The machine's upright column is a steel box, open at the back. The needle's drive rod moves inside it, beside 12 V cables. We need a rear closure that takes a tool to remove.

Measure from the middle of the column's foot, on its rear face. That face tapers from 249 mm wide at the foot to 172 mm at 243.5 mm up, and its outer edges are rounded at 10 mm. The opening is 188 mm wide at the foot and 112 mm at the top, and ends 240.5 mm up, under the column's 3 mm cap. M5 threads lie 98.9 mm to each side at 22.5 mm up, and 67.3 mm to each side at 222.5 mm.

Behind the foot, and level with it, is a gap 183 mm wide in the deck. Close that too, as far as the rear panel's outer face, 25 mm back. The table leaves 251 mm of width there.

It carries no load, but meets wet leaves and sap, and is wiped every evening. 300 a year.

Two openings meet at a right angle, so one sheet with a single fold closes both. Nothing loads it, and 1.21 mm steel DC01 is enough. It is laser cut, folded and powder coated white against the wet.

The back follows the column's taper, from 222.9 mm wide to 149.9 mm. Its edges lie 11 mm inside the column's flanks, so the sheet rests on flat metal and not on the 10 mm rounding. It still laps the opening by 17 mm or more on each side. It ends 1 mm below the column's top, and so laps the cap's edge by 2 mm. The lowest 12 mm has parallel sides.

The foot reaches 26 mm back, 1 mm past the rear panel's face, so that it covers the panel's upper edge as well as the gap in the deck. At 222.9 mm it leaves 14 mm to the table on each side.

Four 5.5 mm holes take M5 button-head screws, which need a hexagon key to undo.

CAD program (FreeCAD, mm):

```python
"""Column cover. X runs across and Y up from the middle of the column's foot; Z points toward the column, whose rear face lies at Z = 1.21."""

from math import cos, radians, sin, tan

import FreeCAD as App
import Part
from FreeCAD import Vector

T1 = 1.21
CLEAR = {3: 3.4, 4: 4.5, 5: 5.5, 6: 6.6, 8: 9}
TABLE_D = 420
COLUMN_REAR = 184
COLUMN_Z = 267.5
COLUMN_TOP = 511
COLUMN_W = 249
COLUMN_LEAN = 9
COLUMN_R = 10
COVER_SCREW_Z, COVER_SCREW_IN, COVER_INSET, COVER_SKIRT = (290, 490), 22, COLUMN_R + 1, 12
UP = Vector(0, 0, 1)


def column_half(z):
    return COLUMN_W / 2 - (z - COLUMN_Z) * tan(radians(COLUMN_LEAN))


COVER_SCREWS = [Vector(i * (column_half(z) - COVER_SCREW_IN), z - COLUMN_Z, 0) for i in (-1, 1) for z in COVER_SCREW_Z]


def folded(x, length, depth, t):
    """Section of a sheet with a square fold; the inside radius is one thickness."""
    def bend(r):
        return Vector(x, 2 * t - r * cos(radians(45)), -t + r * sin(radians(45)))

    a, b = Vector(x, length, t), Vector(x, 2 * t, t)
    c, d = Vector(x, 0, -t), Vector(x, 0, t - depth)
    e, f = Vector(x, t, t - depth), Vector(x, t, -t)
    g, h = Vector(x, 2 * t, 0), Vector(x, length, 0)
    return Part.Face(Part.Wire([
        Part.LineSegment(a, b).toShape(),
        Part.Arc(b, bend(2 * t), c).toShape(),
        Part.LineSegment(c, d).toShape(),
        Part.LineSegment(d, e).toShape(),
        Part.LineSegment(e, f).toShape(),
        Part.Arc(f, bend(t), g).toShape(),
        Part.LineSegment(g, h).toShape(),
        Part.LineSegment(h, a).toShape(),
    ]))


def column_outline(inset, z0, z1):
    """The column's taper between two heights, so much inside its flanks, from the middle of its foot."""
    low, high = (column_half(z) - inset / cos(radians(COLUMN_LEAN)) for z in (z0, z1))
    y0, y1 = z0 - COLUMN_Z, z1 - COLUMN_Z
    corners = [Vector(-low, y0, 0), Vector(low, y0, 0), Vector(high, y1, 0), Vector(-high, y1, 0)]
    return Part.Face(Part.makePolygon(corners + corners[:1]))


half = column_half(COLUMN_Z + COVER_SKIRT) - COVER_INSET / cos(radians(COLUMN_LEAN))

# its foot closes the deck behind the column
skirt = folded(-half, COVER_SKIRT, TABLE_D / 2 - COLUMN_REAR, T1).extrude(Vector(2 * half, 0, 0))
sheet = column_outline(COVER_INSET, COLUMN_Z + COVER_SKIRT, COLUMN_TOP - 1).extrude(UP * T1)
piece = skirt.fuse(sheet).removeSplitter()
piece = piece.cut([Part.makeCylinder(CLEAR[5] / 2, T1 + 2, p - UP, UP) for p in COVER_SCREWS])

result = piece
Part.show(result)
```
